A 6 kg battery, 182 x 200 mm underneath, is strapped into a sheet-metal tray on a drone and needs a soft, non-slip bed between them. The tray's floor is 183 mm wide between lips bent at 2 mm inside radius and 200 mm long; four fixing screws at (±38, ±85) mm from its centre stand on 15 mm washers and rise 4.75 mm above the floor, and cooling slots fill its middle 147 x 141 mm. The rotors shake it, spray wets it, and 1,000 are wanted a year.

Foam cut from sheet with a steel-rule die is the cheapest bed, and it damps the rotors' shake. It must be closed-cell, such as EPDM foam, for open cells would soak up the spray. It is stuck to the tray with adhesive tape.

At 5 mm it would be just thicker than the 4.75 mm screws. That margin of 0.25 mm is too small: foam sheet can be some 0.5 mm under its thickness, and a squeeze of 5% uses the margin up as well. The battery's 59 N on about 17,900 mm² is 3.3 kPa, and hard-pulled straps add to it: two at 50 N, each drawing down at both ends, add 200 N or 11 kPa. On such a pad the case can come to stand on the four steel screw heads and be shaken against them.

So the pad is 8 mm thick, and its foam is a firm grade that takes at least 35 kPa for a squeeze of a quarter; weight and straps together press with less than 15 kPa. That leaves 3.25 mm over the screws before any squeeze, and even a sheet of 7.5 mm, squeezed by a quarter, keeps 5.6 mm, 0.9 mm more than the screws. The tray's lips, which rise 13 mm above its floor, still overlap the case by 5 mm. Whether the case stays off the screws is to be tested.

The outline is 176 x 196 mm with 6 mm corners, which keeps it off the bend radii. Holes of 17 mm clear centred washers by 1 mm all round; the tray's 7.5 mm screw holes let a washer sit up to 1.4 mm off centre, and the foam gives way for the last 0.4 mm. A window of 116 x 136 mm leaves most of the cooling slots open, and the remaining frame supports the case near its edges.

The part in build123d (millimetres):

```python
"""Battery pad."""

from build123d import *

TRAY_SCREW = (38, 85)
PAD_T = 8  # 3.25 over the tray's screws, for thin sheet and for the squeeze
BATTERY = (182, 200, 100)
TRAY_BOLTS = [(sx * TRAY_SCREW[0], sy * TRAY_SCREW[1]) for sx in (1, -1) for sy in (1, -1)]
BATTERY_PAD, PAD_WINDOW, PAD_HOLE = (BATTERY[0] - 6, BATTERY[1] - 4, 6), (BATTERY[0] - 66, BATTERY[1] - 64, 10), 17

with BuildPart() as pad:
    with BuildSketch():
        RectangleRounded(*BATTERY_PAD)
        with Locations(*TRAY_BOLTS):
            Circle(PAD_HOLE / 2, mode=Mode.SUBTRACT)  # round the screws' washers
        RectangleRounded(*PAD_WINDOW, mode=Mode.SUBTRACT)
    extrude(amount=PAD_T)

result = pad.part
```
